A disc magnet, 4 mm across and 1.5 thick, has to face an angle sensor on the axis of an actuator's output, and this part holds it on the end of a thin shaft. The shaft is 2.98 mm up to a shoulder, the datum, then a 1.85 neck for 1.1 mm, then M2.5 for 3.6 mm; a ball bearing ends 2.2 ahead of the shoulder, and the sensor's face is 7.0 behind it, with a 0.6 gap wanted to the magnet. Round it spins the rotor at up to 6,000 rpm, with a 6.03 bore as far as 2.6 behind the shoulder and an 8.04 bore beyond. It carries no load, must come off from behind at service with only the 8.04 opening for access, and 800 are needed a year.

Steel here would draw off the magnet's field, so the hub is brass, turned and tapped from bar, parted off, bored for the magnet and flatted.

A 3 mm pilot, 1.6 deep, centres it on the shaft. The end of that pilot seats on the shoulder, so the magnet's distance from the sensor comes from turned lengths. The M2.5 thread lets it come off for service, which a bonded hub would not.

The body is 5.2 across and clears the rotor's bore by 0.4 mm a side. Behind the rotor's end it widens to a head of 7 mm, still 0.5 clear of the larger bore. Two flats 6 apart take a tubular key, which fits the opening. The magnet is bonded in a 4.04 pocket, flush with the rear face, with about 1 mm of brass beside it at the flats.

CAD program (FreeCAD, mm):

```python
"""Output magnet hub. Piloted and screwed on the sensing shaft, with two flats for a tubular key.

z = 0 is the hub's front end, 1.6 ahead of the shaft's shoulder, and z runs to the rear, toward the sensor.
"""

import FreeCAD as App
import Part
from FreeCAD import Vector

LEAD_IN, EDGE = 0.3, 0.2
BOND = 0.04
M25 = 2.5
SENSE_D = 3
MAGNET_L = 1.5
PILL_D, PILL_HUB_D, PILL_HUB_L, PILL_PILOT_L, PILL_HEAD_D, PILL_HEAD_L, PILL_FLATS = 4, 5.2, 8, 1.6, 7, 3.2, 6


def section(points):
    """Half section of a turned shape, from (diameter, z) corners."""
    corners = [Vector(d / 2, 0, z) for d, z in points]
    return Part.Face(Part.makePolygon(corners + corners[:1]))


pocket, floor, head = PILL_D + BOND, PILL_HUB_L - MAGNET_L, PILL_HUB_L - PILL_HEAD_L
hub = section([(SENSE_D + 2 * EDGE, 0), (PILL_HUB_D - 2 * LEAD_IN, 0), (PILL_HUB_D, LEAD_IN), (PILL_HUB_D, head), (PILL_HEAD_D, head), (PILL_HEAD_D, PILL_HUB_L),
               (pocket + 2 * EDGE, PILL_HUB_L), (pocket, PILL_HUB_L - EDGE), (pocket, floor), (M25, floor), (M25, PILL_PILOT_L),
               (SENSE_D, PILL_PILOT_L), (SENSE_D, EDGE)]).revolve(Vector(0, 0, 0), Vector(0, 0, 1), 360)
flats = Part.makeBox(PILL_FLATS, 2 * PILL_HEAD_D, 2 * PILL_HUB_L, Vector(-PILL_FLATS / 2, -PILL_HEAD_D, -PILL_HUB_L / 2))

result = hub.common(flats)
Part.show(result)
```
